- Sits inside a ring gear, stops it lifting and holds a circuit board.
- Datum: the toy's axis and the top of the deck below.
- Ring gear: tooth tips 58.3 mm across, top at z 6.5, toothed band 68 mm outside. End play about 0.4 mm. Lifting the toy by its lure pushes the ring up with at most 15 N at one side.
- Pinion: axis (0, 20), 22 mm across, top at z 6.7; it jumps 0.8 mm when its clutch slips.
- Board: 50 mm across, 1.6 mm thick, underside at z 5.5, 2.6 × 8 mm screws at (±9, −19). Their tips reach 0.9 mm below the deck's top, where the deck has an opening of 21.9 × 3.9 mm about (0, −19).
- From below come four 8.8 mm posts at (±16.5, ±14), two 6.2 mm bosses at (±8.75, −0.6), and plugs up to 4.5 × 7.8 mm near (±21.6, −3.7).
- Fixing points in the tray: (±21.5, 4.5).
- Cover ribs begin at z 8.8. Hair must stay out of the teeth.
- Quantity: 30,000 a year.

One cup with a flange does both jobs. Its wall, 28 mm in outer radius, stays about 1 mm inside the tooth tips and leaves room for the 50 mm board. The flange reaches a 34 mm radius, which covers the teeth against hair outside the pinion's window, and its underside at z 6.9 gives the ring 0.4 mm end play. With 15 N spread over 15 mm of edge, 6 mm from the wall, the 1.6 mm flange sees 15 × 6 / (15 × 1.6² / 6) = 14 MPa, which ABS carries.

The pinion's window has a 12.3 mm radius and runs right out through the wall, under a strip of the flange. Its sides lean 3°, so the mould's halves can shut on each other without a slide.

The strip keeps hair out of the teeth. Without it, a gap of 2.3 mm would stand open between the ring's top at z 6.5 and the cover's ribs at z 8.8, 24.6 mm wide. The strip runs from 32 to 34 mm in radius and from z 7.2 to z 8.5, which leaves 0.7 mm over the ring and 0.3 mm under the cover's ribs. It stays 1 mm outside the pinion, which reaches 31 mm and jumps to z 7.5.

The ring must not bear on this strip. Even at the flange's full 1.6 mm, 15 N at its middle would give 15 × 24.6 / 8 / (2 × 1.6² / 6) = 54 MPa, too much for ABS. So its underside lies 0.3 mm above the flange's, and the flange beside the window stops the ring first. That bends by only 15 × 6³ / (3 × 2,200 × 15 × 1.6³ / 12) = 0.1 mm.

Two bosses hold the board at z 5.5. The deck's two bosses pass through close holes in the floor and pilot the cup. The same two screws clamp both hubs to the tray.

The model, in CadQuery:

```python
"""Upper hub. Heights are over the floor under the toy: the top of the deck, the brief's datum, lies at z 27.5."""

import cadquery as cq
from math import radians, tan

WALL = 2  # outer walls
THIN = 1.6  # inner walls
DRAFT = 1
FINE_DRAFT = 0.6
SHUT_DRAFT = 3  # degrees, on the edges of windows where a mould's halves shut on each other
PLAY = 0.3  # between mouldings that run on each other
FIT = 0.15  # round a pilot
LEAD_IN = 0.4
BLEND = 0.5  # at the roots of bosses
WALL_R = THIN / 2
PILOT_D = 2.1
CLEAR_D = 2.9
BOSS_D = 5.5
POST_D = 8.6
LIP_Z = 36.3  # the cover's ribs begin here
MODULE = 1
PINION_TEETH, RING_TEETH = 20, 60
PINION_Y = MODULE * (RING_TEETH - PINION_TEETH) / 2
MOUNT_PITCH = 17.5
MOUNT_Y = -20.6
MOTOR_BOSS_D = 6.2
DECK_Z = 25.5
DECK_TOP = DECK_Z + WALL
HUB_R, HUB_FLANGE_R, HUB_TOP = 28, 34, LIP_Z - PLAY
HUB_FLOOR = DECK_TOP + THIN
WINDOW_R = 12.3  # round the pinion
STRIP_R, STRIP_Z = 32, HUB_TOP - THIN + PLAY  # the flange's strip across that window: its inner radius and its underside
PLUG_WINDOW, PLUG_WINDOWS = (7, 8.5), [(x, -3.7) for x in (21.6, -21.6)]  # the plugs come up through them, beside the board
POST_X, POST_Y = 16.5, 14
PLATE_SCREWS = [(x, y) for y in (POST_Y, -POST_Y) for x in (POST_X, -POST_X)]
POST_FIT = 0.1
HUB_SCREWS = [(x, 4.5) for x in (21.5, -21.5)]
MOTOR_SCREWS = [(x, PINION_Y + MOUNT_Y) for x in (MOUNT_PITCH / 2, -MOUNT_PITCH / 2)]
BOARD_Z = 33
BOARD_SCREWS = [(x, -19) for x in (9, -9)]


def lean(height, draft=DRAFT):
    """How far a drafted face leans over its height."""
    return abs(height) * tan(radians(draft))


POST_HOLE_D = POST_D + 2 * lean(HUB_TOP - DECK_Z, FINE_DRAFT) + 2 * POST_FIT


def cones(places, d, tip_z, root_z, draft=DRAFT):
    """Bosses or cored holes: d across at the tip, and wider toward the root."""
    height = abs(tip_z - root_z)
    cone = cq.Solid.makeCone(d / 2, d / 2 + lean(height, draft), height,
                             cq.Vector(0, 0, tip_z), cq.Vector(0, 0, root_z - tip_z))
    return cq.Workplane("XY").pushPoints(places).eachpoint(lambda place: cone.moved(place))


def bosses(places, d, tip_z, root_z, draft=DRAFT, blend=BLEND):
    """Bosses that are blended into a flat wall."""
    r = d / 2 + lean(tip_z - root_z, draft)
    boss = (
        cq.Workplane("XZ")
        .moveTo(r, root_z + blend)
        .lineTo(d / 2, tip_z)
        .lineTo(0, tip_z)
        .lineTo(0, root_z)
        .lineTo(r + blend, root_z)
        .threePointArc((r + blend / 3, root_z + blend / 3), (r, root_z + blend))
        .close()
        .revolve(360, (0, 0, 0), (0, 1, 0))
        .val()
    )
    return cq.Workplane("XY").pushPoints(places).eachpoint(lambda place: boss.moved(place))


def holes(places, d, z0, z1):
    """Short cored holes, without draft."""
    return cq.Workplane("XY", origin=(0, 0, z0)).pushPoints(places).circle(d / 2).extrude(z1 - z0)


def lead_ins(places, d, mouth_z, way, size=LEAD_IN):
    """Chamfers at the mouths of holes that run up (way 1) or down (-1)."""
    return cones(places, d - size, mouth_z + way * 1.5 * size, mouth_z, 45)


def turned(*points):
    """A ring whose section runs through the points (radius, z)."""
    return cq.Workplane("XZ").polyline(points).close().revolve(360, (0, 0, 0), (0, 1, 0))


def pinion_window():
    """It runs out through the wall, under a strip of the flange that keeps hair out of the teeth."""
    width = 2 * (WINDOW_R + lean(HUB_TOP - DECK_TOP, SHUT_DRAFT))
    window = (
        cq.Workplane("XY", origin=(0, HUB_FLANGE_R, DECK_TOP))
        .slot2D(2 * (HUB_FLANGE_R - PINION_Y) + width, width, 90)
        .extrude(HUB_TOP - DECK_TOP, taper=SHUT_DRAFT)
    )
    # The strip is left standing, a little higher than the flange's underside, so that the ring never bears on it
    return window.cut(turned((STRIP_R + lean(HUB_TOP - STRIP_Z, SHUT_DRAFT), STRIP_Z), (2 * HUB_FLANGE_R, STRIP_Z),
                             (2 * HUB_FLANGE_R, HUB_TOP), (STRIP_R, HUB_TOP)))


def upper_hub_room():
    return cones([(0, 0)], 2 * (HUB_R - THIN), HUB_FLOOR, HUB_TOP).faces("<Z").edges().fillet(WALL_R)


under = HUB_TOP - THIN
# A cup that holds the board; its flange traps the ring
hub = (
    turned((0, DECK_TOP), (HUB_R - LEAD_IN, DECK_TOP), (HUB_R, DECK_TOP + LEAD_IN), (HUB_R + lean(under - DECK_TOP), under),
           (HUB_FLANGE_R, under), (HUB_FLANGE_R, HUB_TOP - LEAD_IN), (HUB_FLANGE_R - LEAD_IN, HUB_TOP), (0, HUB_TOP))
    .edges("%CIRCLE")
    .edges(cq.selectors.RadiusNthSelector(2))
    .fillet(WALL_R)
    .cut(upper_hub_room())
    .cut(pinion_window())
)

# The tray's posts pass through its floor, two of them beside the pinion
post_hole_d = POST_HOLE_D + 2 * FIT
post_slot = (
    cq.Workplane("XY", origin=(0, POST_Y, DECK_TOP))
    .slot2D(2 * POST_X + post_hole_d, post_hole_d)
    .extrude(THIN + WALL_R)
)
plug_windows = (
    cq.Workplane("XY", origin=(0, 0, DECK_TOP))
    .pushPoints(PLUG_WINDOWS)
    .rect(*PLUG_WINDOW)
    .extrude(THIN + WALL_R)
    .edges("|Z")
    .fillet(1)
)
hub = (
    hub.cut(post_slot)
    .cut(holes(PLATE_SCREWS[2:], post_hole_d, DECK_TOP, HUB_FLOOR + WALL_R))
    .cut(plug_windows)
)

# Bosses for the board, and pilots on the lower hub's bosses
hub = (
    hub.union(bosses(BOARD_SCREWS, BOSS_D, BOARD_Z, HUB_FLOOR))
    # Drafted holes for tapping screws, with a lead-in; PILOT_D holds half way down
    .cut(cones(BOARD_SCREWS, PILOT_D - lean(BOARD_Z - DECK_TOP, FINE_DRAFT), DECK_TOP, BOARD_Z, FINE_DRAFT))
    .cut(lead_ins(BOARD_SCREWS, PILOT_D, BOARD_Z, -1))
    .cut(holes(HUB_SCREWS, CLEAR_D, DECK_TOP, HUB_FLOOR))
    .cut(holes(MOTOR_SCREWS, MOTOR_BOSS_D + 2 * FIT, DECK_TOP, HUB_FLOOR))
    .cut(lead_ins(MOTOR_SCREWS, MOTOR_BOSS_D + 2 * FIT, DECK_TOP, 1, BLEND))
)

result = hub
```
